Behind the clear dome on a toy robot's chest, one part has to hold a 5 mm LED, throw its light forward and keep the dome in place. On the dome's axis, with 0 where its flange sits against the chest and forward positive (mm), the flange's rear face is at −1.2 and spans radii 14.4 to 17.7, the dome's inside is 14.2 in radius at its tightest near the rim, and a gearbox stands at −10.4. The trim panel outside sends three 4.6 bosses with 1.75 screw holes through the chest, ending at −6.1, at 23 above the axis and at 15.5 to either side and 16.5 below it; a thumb may press the dome with 50 N, and 100,000 a year are needed.

One moulding can do all three jobs if it reaches from the lamp to the screw bosses. It is ABS, which takes chrome plating well, so the dish itself is the mirror.

The dish opens from a radius of 3.8 at the lamp to 12.8 at its front edge, inside the dome. Behind it a flat ring between radii 14.1 and 16.6 presses on the dome's flange at −1.2. A short skirt carries that ring back to a 2 mm plate at −6.1, whose three ears lie on the panel's bosses. The same three screws therefore clamp panel, dome and reflector. Their heads end at about −9.9, clear of the gearbox.

The LED enters a 5.1 bore from behind until its flange seats, and is glued.

Under a 50 N press the top ear carries 21 N. Where it leaves the plate, 5.6 wide and 2 thick, that gives 21 × 3.8 / 3.73 = 21 MPa. ABS should bear this, but it needs a press test.

The part in build123d (millimetres):

```python
"""Reflector. A plated dish that holds the chest lamp and presses on the dome's flange. Origin: the seat of that flange"""

import math
from build123d import *

LEAD_IN = 0.3
SNUG = 0.1  # across, for what lies still in a seat
SMALL_CLEAR = 2.4
DOME_Z = 33
DOME_D = 32
PANEL_SCREWS = [(0, 56), (15.5, 16.5), (-15.5, 16.5)]
LED_D = 5
DOME_SEAT, DOME_FLANGE = 30.6, 1.2  # the seat, measured forward from the joint of the chest's front and back halves, as are the ears and the lamp below; the flange's thickness
REFLECTOR_EARS, REFLECTOR_LAMP, REFLECTOR_T = 24.5, 27.6, 2


def tan(degrees):
    return math.tan(math.radians(degrees))


TOP = Plane.XY


def contour(outline, grow=0.0):
    """The closed wire through an outline's corners, rounded where they give a radius, and moved outward by grow."""
    points = [Vector(p[0], p[1]) for p in outline]
    way = math.copysign(1, sum(a.cross(b).Z for a, b in zip(points, points[1:] + points[:1])))
    corners = []
    for k, p in enumerate(points):
        before, after = p - points[k - 1], points[(k + 1) % len(points)] - p
        a, b = before.normalized(), after.normalized()
        turn = math.atan2(a.cross(b).Z, a.dot(b))
        corner = p + (a + b).cross(Vector(0, 0, way)) * (grow / (1 + a.dot(b)))
        radius, lead = outline[k][2] if len(outline[k]) > 2 else 0, abs(math.tan(turn / 2))
        if radius:
            radius = max(min(radius, 0.45 * min(before.length, after.length) / lead) + grow * way * math.copysign(1, turn), 0.1)
            corners.append((corner - a * radius * lead, corner + (b - a).normalized() * radius * (1 / math.cos(turn / 2) - 1), corner + b * radius * lead))
        else:
            corners.append((corner,))
    edges = []
    for corner, following in zip(corners, corners[1:] + corners[:1]):
        if len(corner) > 1:
            edges.append(Edge.make_three_point_arc(*corner))
        edges.append(Edge.make_line(corner[-1], following[0]))
    return Wire(edges)


def turned(profile, plane=TOP):
    """A profile (along, radius) revolved about a plane's normal."""
    sketch = Plane(plane.origin, x_dir=plane.z_dir, z_dir=plane.z_dir.cross(plane.x_dir))
    return Solid.revolve(Face(sketch * contour(profile)), 360, Axis(plane.origin, plane.z_dir))


def standing(plane, at, start, end):
    return Plane(plane.from_local_coords((*at, start)), x_dir=plane.x_dir * 0.6 + plane.y_dir * 0.8, z_dir=plane.z_dir * math.copysign(1, end - start))


def hole(plane, at, diameter, mouth, floor, lead=LEAD_IN, draft=0.0):
    """What a core pin leaves: a hole with a lead-in at its mouth, and its true size at its floor."""
    depth, radius = abs(floor - mouth), diameter / 2
    wide = radius + depth * tan(draft)
    entry = [(-0.2, wide + lead + 0.2), (lead, wide)] if lead else [(-0.2, wide)]
    return turned([(-0.2, 0), *entry, (depth, radius), (depth, 0)], standing(plane, at, mouth, floor))


face, ears, lamp, rim = -DOME_FLANGE, REFLECTOR_EARS - DOME_SEAT, REFLECTOR_LAMP - DOME_SEAT, DOME_D / 2
with BuildPart() as reflector:
    add(turned([(lamp, 0), (lamp, 3.9), (face + 0.4, 4), (face + 2.6, 12.6), (face - 1.2, 12.9), (face - 1.2, rim - 0.6), (ears - REFLECTOR_T, rim - 0.4), (ears - REFLECTOR_T, rim + 0.8),
                (face, rim + 0.6), (face, 14.1), (face + 3.9, 13.7), (face + 3.9, 12.8), (face + 1.6, 3.8), (face + 1.6, 0)]))
    with BuildSketch(TOP.offset(ears)):
        Circle(rim + 3.2)
        for x, z in PANEL_SCREWS:
            at = Vector(x, z - DOME_Z)
            with Locations(at * 0.8):
                SlotCenterToCenter(at.length * 0.4, 5.6, rotation=math.degrees(math.atan2(at.Y, at.X)))
            with Locations(at):
                Circle(SMALL_CLEAR / 2, mode=Mode.SUBTRACT)
        Circle(rim + 0.1, mode=Mode.SUBTRACT)
    extrude(amount=-REFLECTOR_T)
    add(hole(TOP, (0, 0), LED_D + SNUG, lamp, 5), mode=Mode.SUBTRACT)

result = reflector.part
```
